The controller of a rack power shelf slides into its own bay from the front. This part is its floor and sides. Datum: bay centre (x), shelf front edge (y), shelf underside (z), in mm.

- Bay: 72 wide, floor z 1, roof z 42.6. Fitters may start the unit 2 off centre.
- A floor tab, 12 wide about x 0, stands at y 191.5 to 192.5, up to z 3.5. It keeps other units out; ours must pass.
- Circuit board: underside z 13, 66 wide, holes 3.2 at x ±26, y 32 and 190. Its edge connector runs on to y 215, into a socket at y 206.
- Plastic front: its skirt, 69.2 wide, enters to y 16, with two hooks below at x ±14, 14 wide, y 10 to 14. Each may pull 25 N.
- A latch, 5.4 wide at x 29.8, works through the floor back to y 12.
- The lid's underside is at z 41.3.

Quantity: 4,000 a year.

A U of 1 mm galvanised steel, punched and bent, gives floor and both sides in one piece. It is 71.4 mm wide outside, which leaves 0.3 mm a side in the bay, and its floor is 196 mm long.

To find the bay when started off centre, each side wall ends in a tab bent inward by 20 degrees. The tabs narrow the tray by 2.4 mm a side, more than the 2 mm asked for. They start at z 4, above the bend between floor and wall, so that they can be folded freely.

The floor has an open notch at the rear, 15 mm wide, that passes the bay's 12 mm tab. At the front a 6.4 mm notch clears the latch, and two 14.8 × 4.6 mm windows catch the front's hooks. Four 4.2 mm holes take clinched standoffs, which carry the board at z 13 and leave the underside flush for sliding.

CAD program (OpenSCAD, mm):

```openscad
// Controller tray.

$fn = 96;

EPS = 0.01;
T = 1;
STOP_Y = 192;  // a lance stops a rectifier before its card meets the controller's socket
STOP_W = 12;
CLINCH_D = 4.2;  // holes for self-clinching M3 hardware
MODULE_W = 71.4;
MODULE_H = 41.3;
MODULE_END = 205;
LEAD_IN_L = 7;
LEAD_IN = 20;
BARB_X = 14;
BARB_W = 14;
BARB_Y = [10, 14];
CATCH_X = 29.8;
CATCH_W = 5.4;
CATCH_Y = [6.6, 12];
PILLARS = [for (x = [-26, 26], y = [32, 190]) [x, y]];
LID_Z = MODULE_H;
TRAY_END = MODULE_END - LEAD_IN_L - 2;
TRAY_TAB_Z = 4;
SIDES = [-1, 1];

function span(middle, width) = [middle - width / 2, middle + width / 2];

CATCH_NOTCH = [span(CATCH_X, CATCH_W + 1), [-EPS, CATCH_Y[1] + 0.2]];
STOP_NOTCH = [span(0, STOP_W + 3), [STOP_Y - 1.5, TRAY_END + 2]];

half = (MODULE_W - T) / 2;
knee = MODULE_END - LEAD_IN_L;

// A box between three pairs of limits.
module block(x, y, z) {
    translate([x[0], y[0], z[0]])
        cube([x[1] - x[0], y[1] - y[0], z[1] - z[0]]);
}

// A section up to the top, rounded at its two lower corners.
module channel(width, bottom, radius, top = LID_Z) {
    hull() {
        for (s = SIDES)
            translate([s * (width / 2 - radius), bottom + radius])
                circle(r = radius);
        translate([-width / 2, top - 1])
            square([width, 1]);
    }
}

// floor and side walls
module walls() {
    translate([0, TRAY_END, 0])
        rotate([90, 0, 0])
            linear_extrude(TRAY_END)
                difference() {
                    channel(MODULE_W, T, 2 * T);
                    channel(MODULE_W - 2 * T, 2 * T, T, LID_Z + 1);
                }
}

// lead-in tab, bent inwards at the end of a wall
module tab() {
    tip = [half - LEAD_IN_L * sin(LEAD_IN), knee + LEAD_IN_L * cos(LEAD_IN)];
    d = T / 2 * [cos(LEAD_IN), sin(LEAD_IN)];
    bend = [half - 1.5 * T, knee - 1.5 * T * tan(LEAD_IN / 2)];
    steps = 8;
    arc = [for (i = [0:steps]) let (a = LEAD_IN * i / steps) [cos(a), sin(a)]];

    translate([0, 0, TRAY_TAB_Z])
        linear_extrude(LID_Z - TRAY_TAB_Z)
            polygon(concat(
                [[half + T / 2, TRAY_END - 1]],
                [for (p = arc) bend + 2 * T * p],
                [tip + d, tip - d],
                [for (i = [steps:-1:0]) bend + T * arc[i]],
                [[half - T / 2, TRAY_END - 1]]
            ));
}

difference() {
    union() {
        walls();
        for (m = [0, 1])
            mirror([m, 0, 0])
                tab();
    }

    // where the front's barbs catch
    for (s = SIDES)
        block(
            span(s * BARB_X, BARB_W + 0.8),
            span((BARB_Y[0] + BARB_Y[1]) / 2, BARB_Y[1] - BARB_Y[0] + 0.6),
            [T - EPS, 2 * T + EPS]
        );

    for (notch = [CATCH_NOTCH, STOP_NOTCH])
        block(notch[0], notch[1], [T - EPS, 2 * T + EPS]);

    // pillar holes
    for (p = PILLARS)
        translate(p)
            cylinder(d = CLINCH_D, h = 2 * T + EPS);
}
```
